A spraying drone's hub is two level plates with six arm sockets between them. This is the upper one. The datum is the hub's centre, on the plate's underside.

- Sockets: one every 60° from 0°. Each has four M4 threads, at 101 and 123 mm out, 14 mm either side of the arm's line.
- Four M3 spacers, 5.5 mm across flats, stand on top at x and y = ±45 mm. Their screws come from below.
- Power plugs lie 28 mm below, between 57 and 75 mm from the centre, at each arm and at 90° and 270°. A hand must reach them from above.
- Two small electronic units are taped on top, centred 92 mm out at 270° and 104 mm out at 330°.
- Room: a twelve-sided cover, its inside 134, 138, 145 and 140 mm out at 0°, 30°, 60° and 90°, and symmetrical.
- Load: each arm pushes inward with 1.2 kN.
- 500 a year.

The plate must tie six arms together and still let a hand through its middle. I rout it from 3 mm phenolic laminate, which needs no mould and insulates above live plugs.

The load lies in the plate's plane, and 3 mm carries it well. Four screws share 1.2 kN, so each presses 300 N on 4 x 3 mm of laminate, or 25 MPa.

A 156 mm opening clears the plugs, which end 75 mm from the centre. It still leaves more than 20 mm of laminate inside the nearest socket screws. The four spacers stand within that circle, so four 14 mm wide tabs reach in to carry them. The corners at their roots are rounded by 4 mm, because a sharp corner would start a crack.

The outline follows the cover's twelve sides and stays at least 1.5 mm inside them. Its corners are rounded by 8 mm. Socket holes are 4.5 mm and spacer holes 3.4 mm, for free fitting.

The part in OpenSCAD (millimetres):

```openscad
// Upper plate.

$fn = 96;

CLEAR_M3 = 3.4;
CLEAR_M4 = 4.5;
ARMS = 6;
ARM_STEP = 360 / ARMS;
HUB_SIDES = [138, 142, 149, 144];  // shell walls from the centre, facing 0, 30, 60 and 90 degrees
PLATE_T = 3;
PLATE_INSET = 5.5;
PLATE_CORNER = 8;
HATCH_D = 156;  // the arms' plugs are reached through it
HATCH_TAB = 14;
HATCH_CORNER = 4;
DECK_PITCH = 90;
DECK_HOLES = [for (x = [1, -1], y = [1, -1]) [x * DECK_PITCH / 2, y * DECK_PITCH / 2]];
SOCKET_R = 94;
SOCKET_RIB_Y = 14;
SOCKET_SCREWS = [7, 29];

// Distance of the hub's wall that faces compass angle a.
function hub_wall(a) = HUB_SIDES[min(a % 180, 180 - a % 180) / 30];

// Where the walls facing a and b meet, at distances p and q.
function wall_corner(a, p, b, q) =
    [p * sin(b) - q * sin(a), q * cos(a) - p * cos(b)] / sin(b - a);

// The hub's twelve-sided outline, so far inside its walls.
module hub_plan(inset, corner) {
    offset(r = corner)
        offset(delta = -corner)
            polygon([for (a = [0:30:330])
                wall_corner(a, hub_wall(a) - inset, a + 30, hub_wall(a + 30) - inset)]);
}

module plate_outline() {
    hub_plan(PLATE_INSET, PLATE_CORNER);
}

// Round opening with a tab reaching in to each deck hole.
module hatch() {
    offset(r = HATCH_CORNER)
        offset(delta = -HATCH_CORNER)
            difference() {
                circle(d = HATCH_D, $fn = 360);
                for (a = [45:90:315])
                    rotate(a)
                        translate([DECK_PITCH / 2 / cos(45), 0])
                            hull() {
                                circle(d = HATCH_TAB);
                                translate([2 * HATCH_TAB, 0])
                                    circle(d = HATCH_TAB);
                            }
            }
}

module socket_holes() {
    for (a = [0:ARM_STEP:359], r = SOCKET_SCREWS, y = [-SOCKET_RIB_Y, SOCKET_RIB_Y])
        rotate(a)
            translate([SOCKET_R + r, y])
                circle(d = CLEAR_M4);
}

module deck_holes() {
    for (p = DECK_HOLES)
        translate(p)
            circle(d = CLEAR_M3);
}

linear_extrude(height = PLATE_T)
    difference() {
        plate_outline();
        hatch();
        socket_holes();
        deck_holes();
    }
```
